The power switch of a toy remote lies deep under the face, and the user needs a thumb piece to move it. Datum: the centre of the face's window, on the inner side of the wall; x points to "on".

The wall is 2 mm thick and the window 20.8 x 8.0 mm, long side on x. The switch's lever is 4 mm along x and 3 mm across. Its top is 6 mm below the datum and the switch body 10 mm below. Its centre moves from x = 0.2 (off) to 4.2 (on), against about 3 N. Push keys on both sides leave 9.9 mm of width under the wall.

The piece is laid in from behind and the circuit board follows, so it must find the lever blind. It must not come out of the window, nor show the inside at either end of its travel. One a set, 50,000 a year.

Two jobs set the form: cover the window and reach the lever. A plate 26.8 x 8.8 x 1.2 mm runs 0.35 mm under the wall. At either end of the 4 mm travel it still laps the window by 1 mm, so it stays in and hides the inside there. Along the sides it laps 0.4 mm when centred. The body has 0.2 mm of play there, so 0.2 mm of lap is left with the piece hard over, and 0.05 mm at the window's far end with the piece twisted; even then the plate stays 0.2 mm clear of the keys. A 7.2 mm body on an 8.2 mm plate would have 0.4 mm of play and 0.1 mm of lap: pushed aside, it would open a slit of 0.3 mm and show the inside.

On the plate stands a 15.6 x 7.6 mm body. Its front part lies just below the face and carries an arrow; the rear part rises 2.3 mm above the face, ribbed for the thumb.

Below, a fork reaches down to 0.4 mm above the switch body and straddles 3.6 mm of the lever, with 0.1 mm of play each side. Its mouth flares by 1.8 mm a side, so the lever finds its way in blind from up to 1.9 mm off centre. Slider and switch must therefore both be set to off before the board goes in: at opposite ends they stand 4 mm apart, and the fork lands on top of the lever.

I mould it in ABS, cored from below to limit sink marks, and parted under the plate, where the gate is hidden. The fork's root stays 1.8 mm thick under a skin of 1.2 mm, so a sink line can still show by the arrow.

CAD program (CadQuery, mm):

```python
"""Slider. The origin is under the body's rear end, on top of the plate: at off, 9.8 behind the brief's datum and 0.35 below it."""

import math

import cadquery as cq

DRAFT = 1
LEAST_DRAFT = 0.7
SEAM = 15
FACE = 31
WALL = 2
KEY_FLOAT = 0.35
SLIDER_X = -0.4
SLIDER_L = 15.6
SLIDER_W = 7.6  # 0.2 of play a side in the 8 mm window
SLIDER_TRAVEL = 4
THUMB_L, THUMB_PROUD = 10.4, 2.3
SLIDER_Z, SLIDER_WALL, SLIDER_LAP = FACE - WALL - KEY_FLOAT, 1.2, 1.6  # a plate under the shell keeps the slider in
FORK_X, FORK_L, FORK_W, FORK_H, FORK_PLAY, FORK_MOUTH = 9.6, 10.2, 1.6, 3.6, 0.1, 1.8
TX_TOP = SEAM - 4
SWITCH_H = 8
SWITCH_LEVER = (4, 3, 4)


def mirrored(half):
    """An outline that is symmetric about x, from its half on the +y side."""
    return [*half, *((x, -y) for x, y in reversed(half))][::-1]


def rounded(length, width, radius):
    return cq.Sketch().rect(length, width).vertices().fillet(radius).reset()


fork, lever_top = FORK_X - SLIDER_X, TX_TOP + SWITCH_H + SWITCH_LEVER[2] - SLIDER_Z
tongue, thumb = FACE - 0.1 - SLIDER_Z, FACE + THUMB_PROUD - SLIDER_Z

plate = (
    cq.Workplane("XY", origin=(SLIDER_L / 2, 0, 0))
    .placeSketch(rounded(SLIDER_L + 2 * (SLIDER_TRAVEL + SLIDER_LAP), SLIDER_W + 1.2, 1))  # covers the window's sides, even when twisted
    .extrude(-SLIDER_WALL)
)
body = (
    cq.Workplane("XY", origin=(SLIDER_L / 2, 0, 0))
    .placeSketch(rounded(SLIDER_L, SLIDER_W, 0.4))
    .extrude(tongue, taper=DRAFT)
)
grip = (
    cq.Workplane("XY", origin=(THUMB_L / 2, 0, tongue))
    .rect(THUMB_L - 0.4, SLIDER_W - 0.4)
    .workplane(offset=thumb - tongue)
    .center(0.3, 0)
    .rect(THUMB_L - 2.4, SLIDER_W - 1.2)
    .loft()
)
slider = plate.union(body).union(grip)

# thumb ribs
slider = slider.cut(
    cq.Workplane("XZ", origin=(THUMB_L / 2 + 0.3, 0, thumb))
    .rarray(0.95, 1, 8, 1)
    .polygon(4, 2 * 0.3)
    .extrude(SLIDER_W, both=True)
)
# arrow
slider = slider.cut(
    cq.Workplane("XY", origin=((THUMB_L + SLIDER_L) / 2, 0, tongue))
    .polygon(3, 2 * 1.4)
    .extrude(-0.2)
)
# ejector mark
slider = slider.cut(cq.Workplane("XY", origin=(SLIDER_L + 1.8, 0, 0)).cylinder(0.3, 1.1))

for length, top in ((SLIDER_L, tongue), (THUMB_L - 1, thumb - 0.3)):  # cored from below
    middle = length / 2 + 0.4
    core = (
        rounded(length - 2 * SLIDER_WALL - 1, SLIDER_W - 2 * SLIDER_WALL - 0.1, 0.5)
        .push([(fork - middle, 0)])
        .rect(FORK_L + 0.2, FORK_W + 0.2, mode="s")
        .reset()
    )
    slider = slider.cut(
        cq.Workplane("XY", origin=(middle, 0, -SLIDER_WALL))
        .placeSketch(core)
        .extrude(top, taper=DRAFT)
    )

# a fork stands on the switch's lever
gap, tip = SWITCH_LEVER[0] / 2 + FORK_PLAY, lever_top - FORK_H
fork_length = -SLIDER_WALL - tip
narrowing = 2 * fork_length * math.tan(math.radians(LEAST_DRAFT))
slider = slider.union(
    cq.Workplane("XY", origin=(fork, 0, -SLIDER_WALL))
    .rect(FORK_L + 0.2, FORK_W + 0.2)
    .workplane(offset=-fork_length)
    .rect(FORK_L + 0.2 - narrowing, FORK_W + 0.2 - narrowing)
    .loft()
)
slider = slider.cut(
    cq.Workplane("XZ")
    .polyline([(fork + x, z) for z, x in mirrored([(lever_top, gap), (tip + FORK_MOUTH, gap), (tip, gap + FORK_MOUTH)])])
    .close()
    .extrude(FORK_W, both=True)
)

result = slider
```
